Job: cover the front half of a gate ram, where the rod's head travels, and let its drive pin out underneath.

The datum is the collar's inner web, where your part starts. The collar grips a 56 mm outside diameter over the first 22 mm, and a 4.8 mm tapping screw enters from the side at 11 mm. The head runs in a shoe 51.6 mm across and 26 mm long. Its pin is 20 mm thick and travels from 35 to 355 mm. Head and pin are already in place when your part goes on from the front. A push-in plug closes the far end, which may lie up to 450 mm out.

On left-hand rams the screw comes from one side of the pin, on right-hand rams from the other; stock one version. It carries no thrust, only the shoe's light rubbing, and stands in the rain. 16,000 a year.

The collar asks for 56 mm outside, and the shoe for a little over 51.6 mm inside. A stock 6063 tube of 56 x 2 mm gives a 52 mm bore with 0.4 mm of play, so there is nothing to turn. It is sawn to 380 mm and powder coated.

The slot is 22 mm wide, 1 mm clear of the pin on each side. It is open at the collar's end, because the tube has to slide on over a pin that is already fitted. At the front it ends in a half round, 7 mm beyond the pin at full stroke, and 8 mm of closed tube remains to hold the plug. As the slot faces down, water that gets in runs out.

The screw's 3.8 mm pilot hole goes through both walls, a quarter turn from the slot, so one tube serves either hand.

CAD program (CadQuery, mm):

```python
"""Cover tube. The drive pin runs in its slot, which looks down on the gate; drilled on both sides to serve either hand.

The collar's web, from which the brief measures, lies at z = 490; z runs toward the plug, and the slot faces +x.
"""

import cadquery as cq

SOCKET_Y = 85
TUBE_D, TIP_Y = 56, 872
COVER_WALL = 2
PLUG_T = 2
WEB_Y = 487
WEB_T = 3
COLLAR_SCREW_Y, COLLAR_PILOT_D = (475, 501), 3.8
COVER_Y, COVER_END_Y = WEB_Y + WEB_T, TIP_Y - PLUG_T
STROKE = 320
BUFFER_L = 8
NUT_THREAD_L = 30
NUT_IN_Y = SOCKET_Y + BUFFER_L
ROD_L = 388
HEAD_L = 28
PIN_IN_Y = NUT_IN_Y + NUT_THREAD_L + ROD_L + HEAD_L / 2
SLOT_W = 22
SLOT_OVERRUN = 6

SLOT_END_Y = PIN_IN_Y + STROKE + SLOT_OVERRUN  # 7 mm beyond the pin at full stroke; the gate's own stops end a run at least 18 mm sooner, so in use the pin stays 25 mm or more from both ends of the slot

slot = (
    cq.Workplane("YZ")
    .center(0, (COVER_Y + SLOT_END_Y) / 2)
    .slot2D(SLOT_END_Y - COVER_Y + SLOT_W, SLOT_W, 90)
    .extrude(TUBE_D)
)

pilots = (
    cq.Workplane("XZ")
    .center(0, COLLAR_SCREW_Y[1])
    .circle(COLLAR_PILOT_D / 2)
    .extrude(TUBE_D / 2 + 1, both=True)
)

tube = (
    cq.Workplane("XY", origin=(0, 0, COVER_Y))
    .circle(TUBE_D / 2)
    .circle(TUBE_D / 2 - COVER_WALL)
    .extrude(COVER_END_Y - COVER_Y)
    .cut(slot)
    .cut(pilots)
)

result = tube
```
